When a robot arm of about 1.8 t is craned back onto its pedestal after a repair, it must land where it stood before, or every pallet position has to be taught again. Two of these parts, 800 mm apart, see to that. Take the joint between pedestal and base as datum. At each place the pedestal has a 45 mm recess, 8 mm deep, and the base one of 45 mm, 22 mm deep. One of the base's recesses is drawn out by 3 mm along the line between the two. An M24 bolt passes through the middle. Eight such bolts hold the arm by friction, so the part only locates. The hall is dry. 1,200 a year are needed.

A plain sleeve round the bolt does the job, because the bolts carry the load. It is 44.94 mm outside, so it slips into the 45 mm recesses with 0.06 mm of play. The drawn-out recess takes up any error in the 800 mm distance.

The two recesses are 30 mm deep together. At 28 mm long, the sleeve leaves 2 mm free and can't hold the joint open. It stands 20 mm above the pedestal, where it can be seen while the arm comes down. Chamfers of 1 mm help it in.

The bore is 26 mm, which keeps it 1 mm off the bolt all round, so the bolt never does the locating. That leaves a wall of 9.5 mm, stout enough for knocks from a swinging load. It is turned from C45 bar, parted off and blackened.

The part in build123d (millimetres):

```python
"""Guide sleeve. z = 0 is halfway up it, which in place is 6 mm above the joint between pedestal and base."""

import math
from typing import NamedTuple
from build123d import *

class Turned(NamedTuple):
    """A round piece along z: from `start`, each step of the outside and of the bore is (diameter, the z at which it ends)."""
    start: float
    outside: tuple
    inside: tuple = ()
    edge: float = 0.5
    threads: tuple = ()  # (number of the outside step, pitch)

    def thread_spans(self):
        starts = (self.start, *(z for _, z in self.outside[:-1]))
        return [(round(self.outside[k][0]), starts[k], self.outside[k][1], pitch) for k, pitch in self.threads]


PLAY = 0.06  # comes off the outside diameter, so that the sleeve slips into its recesses
GUIDE_SLEEVE = Turned(-14, ((45 - PLAY, 14),), ((26, 14),), 1)


def rounded(points, radius=0):
    with BuildSketch() as outline:
        area = sum(a[0] * b[1] - a[1] * b[0] for a, b in zip(points, (*points[1:], points[0])))
        Polygon(*(points if area > 0 else points[::-1]), align=None)
        if radius:
            fillet(outline.vertices(), radius)
    return outline.sketch


def spun(points, face=Plane.XY, radius=0):
    """A body of revolution about the face's normal from points (radius, height); corners off the axis may be rounded."""
    with BuildPart() as body:
        with BuildSketch(Plane.XZ) as half:
            add(rounded(points))
            if radius:
                fillet([v for v in half.vertices() if v.X > 0], radius)
        revolve(axis=Axis.Z)
    return face.location * body.part


def drill_point(d):
    """The height of a twist drill's 118 degree point."""
    return d / 2 / math.tan(math.radians(59))


def machine(*patterns):
    """Cuts holes in the part that is being built."""
    cutters = []
    for holes in patterns:
        r, c, deep = holes.d / 2, holes.lead_in, holes.depth + holes.through
        wall = [(0, 1), (r + c + 1, 1), (r, -c), (r, -deep)] if c else [(0, 2), (r, 2), (r, -deep)]
        if holes.through or holes.kind in ("bore", "sink"):
            floor = [(0, -deep)]
        elif holes.kind == "drill":
            floor = [(0, -deep - drill_point(holes.d))]
        else:
            d, drilled = holes.pilot
            floor = [(d / 2, -deep), (d / 2, -drilled), (0, -drilled - drill_point(d))]
        cutter = spun(wall + floor)
        cutters += [place * cutter for place in holes.places()]
    if cutters:
        add(cutters, mode=Mode.SUBTRACT)


def contour(start, steps, edge, way):
    """The (radius, z) corners of a turned outside (way 1) or bore (way -1), each outer corner chamfered."""
    points, z0 = [], start
    for k, (d, z1) in enumerate(steps):
        before, after = (way * (d - steps[j][0]) / 2 if 0 <= j < len(steps) else edge for j in (k - 1, k + 1))
        low, high = (d / 2 - way * (step if step < edge + 0.1 else edge) for step in (before, after))
        points += [(low, z0), (d / 2, z0 + edge)] if before >= edge else [(d / 2, z0)]
        points += [(d / 2, z1 - edge), (high, z1)] if after >= edge else [(d / 2, z1)]
        z0 = z1
    return [p for p, q in zip(points, (None, *points)) if q is None or math.dist(p, q) > 1e-6]


def half_section(piece):
    """The sketch of a turned piece, to be revolved about z."""
    end = piece.outside[-1][1]
    bore = contour(piece.start, piece.inside, piece.edge, -1)
    if not bore:
        bore = [(0, piece.start), (0, end)]
    elif piece.inside[-1][1] < end:
        d, floor = piece.inside[-1]
        bore = bore[:-2] + [(d / 2, floor), (0, floor), (0, end)]
    return Plane.XZ * rounded(contour(piece.start, piece.outside, piece.edge, 1) + bore[::-1])


def turned(piece, *holes):
    with BuildPart() as part:
        revolve(half_section(piece), Axis.Z)
        machine(*holes)
    return part.part


result = turned(GUIDE_SLEEVE)
```
